- Surrounds an axial fan wheel so that air doesn't leak back past the blade tips, and leads air in smoothly. Datum: the rear face of the plate that carries it; forward is the way the air blows.
- Wheel: 200 dia, 2,700 rpm. Its blades lie from 18 to 47 mm ahead of the datum. It goes in and out from the rear.
- Plate: opening 218 dia; four M4 threads on a 234 circle.
- A wire guard, which carries the fan, is screwed on behind with the same screws.
- Duct round it: 253 mm across inside, with its corners cut off. Behind the plate, rivet heads on three sides leave a circle of 246, and the ring goes in past them from the rear.
- Damp air with oil mist.
- One per motor, 1,000 motors a year.

Round, thin and open: this is a spinning job in 1 mm DC01, on a plain mandrel instead of press tools.

The bore is 205, which leaves 2.5 mm round the blades for the play of a fan hung on a wire guard. The ring reaches 56 mm ahead of the plate's rear face, past the blades' front edges. At the rear it turns out in a bell to a 244 flange, so air enters without a sharp edge. The bell's outside reaches 217 where it meets the plate, just inside the 218 opening. The flange lies between plate and guard and needs only four 4.5 mm holes.

The piece is spun as a pan and its bottom trimmed out to 196. That leaves an inward lip of 4.5 mm, which stiffens the free front edge. The wheel comes from the rear and never has to pass it.

Bare DC01 would rust in the damp air, so the ring is painted once it is trimmed and drilled.

The model, in FreeCAD:

```python
"""Fan ring. Z points to the rear, and the rear face of the plate is at z = 55."""

import math

import FreeCAD as App
import Part
from FreeCAD import Vector

DIAGONALS = 45
CLEAR = {2.5: 2.9, 3: 3.4, 4: 4.5, 5: 5.5, 6: 6.6, 8: 9, 10: 11}
GUARD_CIRCLE = 234
FAN_RING_T, FAN_RING_BORE, FAN_RING_D, FAN_RING_L, FAN_RING_LIP_D, FAN_RING_BELL, FAN_RING_CORNER = 1, 205, 244, 56, 196, 5, 3

r, t, top = FAN_RING_BORE / 2, FAN_RING_T, FAN_RING_L


def line(x1, z1, x2, z2):
    return Part.LineSegment(Vector(x1, 0, z1), Vector(x2, 0, z2)).toShape()


def arc(x, z, radius, start, end):
    """Arc about (x, z) in the XZ plane, from the start angle to the end angle."""
    points = []
    for angle in (start, (start + end) / 2, end):
        a = math.radians(angle)
        points.append(Vector(x + radius * math.cos(a), 0, z + radius * math.sin(a)))
    return Part.Arc(*points).toShape()


# Centres of the lip corner and of the bell mouth
cx, cz = r - FAN_RING_CORNER, FAN_RING_CORNER
bx, bz = r + t + FAN_RING_BELL, top - t - FAN_RING_BELL

section = Part.Wire([
    line(FAN_RING_LIP_D / 2, 0, FAN_RING_LIP_D / 2, -t),
    line(FAN_RING_LIP_D / 2, -t, cx, -t),
    arc(cx, cz, FAN_RING_CORNER + t, -90, 0),
    line(r + t, cz, r + t, bz),
    arc(bx, bz, FAN_RING_BELL, 180, 90),
    line(bx, top - t, FAN_RING_D / 2, top - t),
    line(FAN_RING_D / 2, top - t, FAN_RING_D / 2, top),
    line(FAN_RING_D / 2, top, bx, top),
    arc(bx, bz, FAN_RING_BELL + t, 90, 180),
    line(r, bz, r, cz),
    arc(cx, cz, FAN_RING_CORNER, 0, -90),
    line(cx, 0, FAN_RING_LIP_D / 2, 0),
])
ring = Part.Face(section).revolve(Vector(0, 0, 0), Vector(0, 0, 1), 360)

holes = []
for i in range(4):
    a = math.radians(DIAGONALS + 90 * i)
    centre = Vector(GUARD_CIRCLE / 2 * math.cos(a), GUARD_CIRCLE / 2 * math.sin(a), top - t - 1)
    holes.append(Part.makeCylinder(CLEAR[4] / 2, t + 2, centre))
ring = ring.cut(holes)

result = ring
Part.show(result)
```
